- A small shelf that carries a plug-in circuit board on the post inside a robot's body.
- The post is a vertical steel tube, 30 × 30 mm with 2 mm wall. Datum: its centre, y to the rear.
- The board, 84 × 52 mm, stands on M3 standoffs at (±37, 38) and (±37, 80).
- Pushing in a plug loads the shelf with up to 50 N at its rear edge.
- Body shells are lowered over the shelf. Their openings are 200 mm across, centred on the post.
- Cables up to 5 mm thick rise past it at x = ±54.
- Dry, indoors; 150 wanted each year.

The shelf must hang from one side of a thin tube and still pass a round opening. A flat S235 plate, 88 × 78 mm, reaches from y = 7 to 85. With 6 mm corners its farthest point is 94 mm from the centre, so 6 mm remain to the opening. Its edges at ±44 leave the cables free.

A notch 30.4 mm wide lets the plate grip the tube's back by 8 mm. It is welded there, which needs no holes in the tube. With 50 N at the rear edge the moment at the tube's back is 50 × 70 = 3.5 N·m. Taken over only the tube's 30 mm width, 3 mm plate sees 78 MPa.

That thickness also gives M3 six turns, so the standoffs screw straight into tapped holes. Laser cutting makes outline and notch in one go, and the shelf is powder coated together with the tube.

CAD program (FreeCAD, mm):

```python
"""Link shelf. Its notch is welded to the back of the post, here called the spine; it passes the openings of the body shells."""

import FreeCAD as App
import Part
from FreeCAD import Vector


def corners(x, y):
    return [(i * x, k * y) for i in (1, -1) for k in (1, -1)]


SPINE_W = 30
SPINE_WALL = 2
SHELF_W = 88
SHELF_SPAN = (7, 85)
SHELF_PLATE = 3
LINK_Y = 59
LINK_SCREWS = corners(37, 21)


def rounded_box(x, y, z, radius, corner):
    """A box from its low corner, with its upright edges rounded."""
    box = Part.makeBox(x, y, z, corner)
    upright = [e for e in box.Edges if e.BoundBox.ZLength > z / 2]
    return box.makeFillet(radius, upright)


def drilled(part, holes, length=20):
    """Drills the part at (places, diameter) pairs, through the XY plane."""
    for places, d in holes:
        for x, y in places:
            part = part.cut(Part.makeCylinder(d / 2, length, Vector(x, y, -length / 2)))
    return part


def moved(places, x, y):
    return [(x + u, y + v) for u, v in places]


LINK_PLACES = moved(LINK_SCREWS, 0, LINK_Y)

shelf = rounded_box(SHELF_W, SHELF_SPAN[1] - SHELF_SPAN[0], SHELF_PLATE, 6,
                    Vector(-SHELF_W / 2, SHELF_SPAN[0], 0))
notch = rounded_box(SPINE_W + 0.4, SPINE_W, SHELF_PLATE + 2, SPINE_WALL,
                    Vector(-(SPINE_W + 0.4) / 2, -SPINE_W / 2, -1))
shelf = shelf.cut(notch)
shelf = drilled(shelf, [(LINK_PLACES, 3)])

result = shelf
Part.show(result)
```
